Hold a 300 mm wafer by vacuum from below and spin it at up to 12,000 rpm. Corrosive liquids are poured on the wafer and must not reach the vacuum. Only this part may touch the wafer.

Heights are below the wafer's underside, on the spindle's axis:
- A knurled steel hub, 30.2 mm in diameter, from 35 up to 12 mm; then a neck of 10 mm up to 8.1 mm.
- Three 3 mm pins stand 6 mm out of the hub's top, on a radius of 12.25 mm, at 45°, 165° and 285°. A face O-ring lies there too.
- A washer 18 × 1.6 mm sits on the neck under an M6 screw. Vacuum, 60 kPa, comes up through the screw.
- A fixed ring, radii 19 to 23 mm, rises to 22 mm. Round it a fixed cone falls from 38 mm to 44 mm at radius 55.

Peak torque is 3.4 N m. We build 50 a year.

PP resists the liquids, won't scratch silicon and is light at the rim. At 12,000 rpm a 140 mm disc sees roughly 0.85 × 900 × 88² = 6 MPa, well within PP. It is turned from rod, and its face is finished while held by the hub, so it runs true.

At 140 mm the wafer overhangs by 80 mm all round, which keeps liquid away from the vacuum. Four ring grooves and a cross, 2 mm wide and 1 mm deep, spread the vacuum. Outside the last ring a 5 mm land seals.

The pins carry the torque: 3.4 / (3 × 0.01225) = 93 N each, about 5 MPa on the plastic. They also keep the chuck centred as it grows with heat and speed. The web under the washer stands 0.04 mm proud of the neck, so the screw nips it without crushing it.

Below, a groove of radii 17 to 25 mm runs over the fixed ring with 2 mm each side, as a labyrinth.

The model, in CadQuery:

```python
"""Chuck."""

import cadquery as cq

LARGE_WASHER = {5: (15, 5.3, 1), 6: (18, 6.4, 1.6)}  # ISO 7093: outside, bore, thickness
DECK_Z = 305
COLLAR_TOP = 287
CHUCK_D, CHUCK_Z, CHUCK_HUB, CHUCK_SKIRT_Z = 140, DECK_Z + 4, 60, 273
CHUCK_RIM_T, CHUCK_RINGS, CHUCK_GROOVE_W, CHUCK_GROOVE, LABYRINTH_R, LABYRINTH_Z = 5, (20, 35, 50, 64), 2, 1, (17, 25), COLLAR_TOP + 3
CHUCK_SCREW_Z = 302.5
FLATS_Z = 274
HUB_D = 30
HUB_TOP = 297
HUB_NECK = 10
WEB_NIP = 0.04
HUB_PIN_D = 3
HUB_PIN_L = 12
HUB_PIN_R = 12.25
WASHER_Z = CHUCK_SCREW_Z - LARGE_WASHER[6][2]
WASHER_BORE = LARGE_WASHER[6][0] + 0.5


def turned(*corners):
    """A contour of (r, z), revolved about z."""
    return cq.Workplane("XZ").polyline(corners).close().revolve(360, (0, 0), (0, 1))


def step_drill(d, depth):
    """A blind hole, which ends in the drill's point of 118 degrees."""
    return turned((0, 0), (d / 2, 0), (d / 2, depth), (0, depth + 0.3 * d))


def groove(radii, zs):
    return cq.Workplane("XY", origin=(0, 0, zs[0])).circle(radii[1]).circle(radii[0]).extrude(zs[1] - zs[0])


def chuck_as_turned():
    r, skirt, recess, bore, neck = CHUCK_D / 2, CHUCK_SKIRT_Z - CHUCK_Z, LABYRINTH_R[1], HUB_D / 2, HUB_NECK / 2
    boss, roof, web = FLATS_Z - CHUCK_Z, HUB_TOP - CHUCK_Z, WASHER_Z + WEB_NIP - CHUCK_Z
    body = turned((WASHER_BORE / 2, 0), (r, 0), (r, -CHUCK_RIM_T), (CHUCK_HUB / 2, -13), (CHUCK_HUB / 2, skirt), (recess, skirt), (recess, boss),
                  (bore, boss), (bore, roof), (neck, roof), (neck, web), (WASHER_BORE / 2, web))
    hub_root = cq.selectors.BoxSelector((-r, -r, -13.5), (r, r, -12.5), boundingbox=True)
    return body.edges(hub_root).fillet(4)


chuck = chuck_as_turned()
chuck = chuck.cut(groove(LABYRINTH_R, (FLATS_Z - CHUCK_Z, LABYRINTH_Z - CHUCK_Z)))

drill = step_drill(HUB_PIN_D, HUB_PIN_L / 2 + 0.5).val()
chuck = chuck.cut(
    cq.Workplane("XY", origin=(0, 0, HUB_TOP - CHUCK_Z))
    .polarArray(HUB_PIN_R, 45, 360, 3)
    .eachpoint(lambda place: drill.moved(place), True)
)

for ring in CHUCK_RINGS:  # vacuum grooves
    chuck = chuck.cut(groove((ring - CHUCK_GROOVE_W / 2, ring + CHUCK_GROOVE_W / 2), (-CHUCK_GROOVE, 0)))
for turn in (0, 90):
    chuck = chuck.cut(
        cq.Workplane("XY")
        .slot2D(2 * CHUCK_RINGS[-1] - 1 + CHUCK_GROOVE_W, CHUCK_GROOVE_W, turn)
        .extrude(-CHUCK_GROOVE)
    )

result = chuck
```
